A lift cylinder pushes up the drill boom through an 80 mm pin held by two lugs. Design the lug; both are alike.

From the pin's axis, the boom's flat underside is 215 mm above. The cylinder's eye is 90 mm wide and centred. It turns on the pin, which stays still: a stop welded to one lug's outer face holds a flat on the pin's head. The underside stays flat to 76 mm each side of the middle, so a lug has from 45.5 to 76 mm.

The cylinder pushes with 1,064 kN, or 1,277 kN when the relief valve opens, shared by both lugs. With the boom level it pushes almost square to the boom. With the boom raised to 60 degrees it leans 45 degrees toward the root, and so pushes toward the tip as well. With the boom folded it lies along the boom, on the side toward the tip. There its 125 mm rod, too thick to pass between the lugs, begins 104 mm from the pin.

240 lugs a year, for outdoor and tunnel use.

The folded position decides the shape. The rod would hit anything more than 104 mm toward the tip at pin height, so the eye has a radius of 85 mm and the foot reaches only 65 mm that way. Toward the root it runs back 475 mm, which gives 540 mm of weld.

That length is needed. With the boom folded, 640 kN acts along the boom at a height of 215 mm and bends the 25 mm plate with 113 MPa at its foot. With the boom level the push lands near the front end, and the foot sees about 160 MPa there. With the boom raised, 453 kN into the boom and 453 kN toward the tip make that about 190 MPa, the most it sees. The pin bears with 640,000 / (80 × 25) = 320 MPa. S355, which yields at 345 MPa in this thickness, is suitable, as the stop keeps the pin from turning in the lugs.

The plate is laser-cut, then bored to 80 mm on the mill. Two 6.6 mm holes beside the bore screw it down for that.

The part in FreeCAD (millimetres):

```python
"""Middle boom lug, drawn upside down: the pin's axis is at the origin, the boom's underside at z = -215, and x points to the boom's tip."""

import math
import FreeCAD as App
import Part
from FreeCAD import Vector

MIDDLE_RAM_LUG, MIDDLE_LUG_FOOT, MIDDLE_AXIS_Z = (685, 295), (-475, 65), 800
# w, h, length, mouth: from the boom's pin, with the telescope closed
MIDDLE_STAGES = [(450, 580, 4800, 4660), (400, 530, 4400, 5360), (350, 480, 4000, 5760)]
CLEAR = {6: 6.6, 8: 9, 12: 13.5, 16: 17.5, 20: 22, 24: 26}


def polar(r, angle):
    return r * math.cos(math.radians(angle)), r * math.sin(math.radians(angle))


def bored(x, y, d=80, side=-1):
    # A large bore, and two holes by which its plate is screwed down on the mill
    return [(x, y, d), *((x + dx, y + side * 55, CLEAR[6]) for dx in (-45, 45))]


def tangent_point(x, z, r, side):
    """Where a line from (x, z) touches the circle of radius r round the origin."""
    angle = math.degrees(math.atan2(z, x) + side * math.acos(r / math.hypot(x, z)))
    px, pz = polar(r, angle)
    return Vector(px, -12.5, pz)


def make_middle_boom_lug():
    # Its foot lies behind the pin, clear of the cylinder when the boom is folded
    foot = MIDDLE_RAM_LUG[1] + MIDDLE_STAGES[0][1] / 2 - MIDDLE_AXIS_Z
    back = Vector(MIDDLE_LUG_FOOT[0], -12.5, foot)
    front = Vector(MIDDLE_LUG_FOOT[1], -12.5, foot)
    arc_start = tangent_point(front.x, foot, 85, 1)
    arc_end = tangent_point(back.x, foot, 85, -1)
    outline = Part.Wire([
        Part.LineSegment(back, front).toShape(),
        Part.LineSegment(front, arc_start).toShape(),
        Part.Arc(arc_start, Vector(0, -12.5, 85), arc_end).toShape(),
        Part.LineSegment(arc_end, back).toShape(),
    ])
    lug = Part.Face(outline).extrude(Vector(0, 25, 0))
    for x, z, d in bored(0, 0):
        lug = lug.cut(Part.makeCylinder(d / 2, 27, Vector(x, -13.5, z), Vector(0, 1, 0)))
    return lug


result = make_middle_boom_lug()
Part.show(result)
```
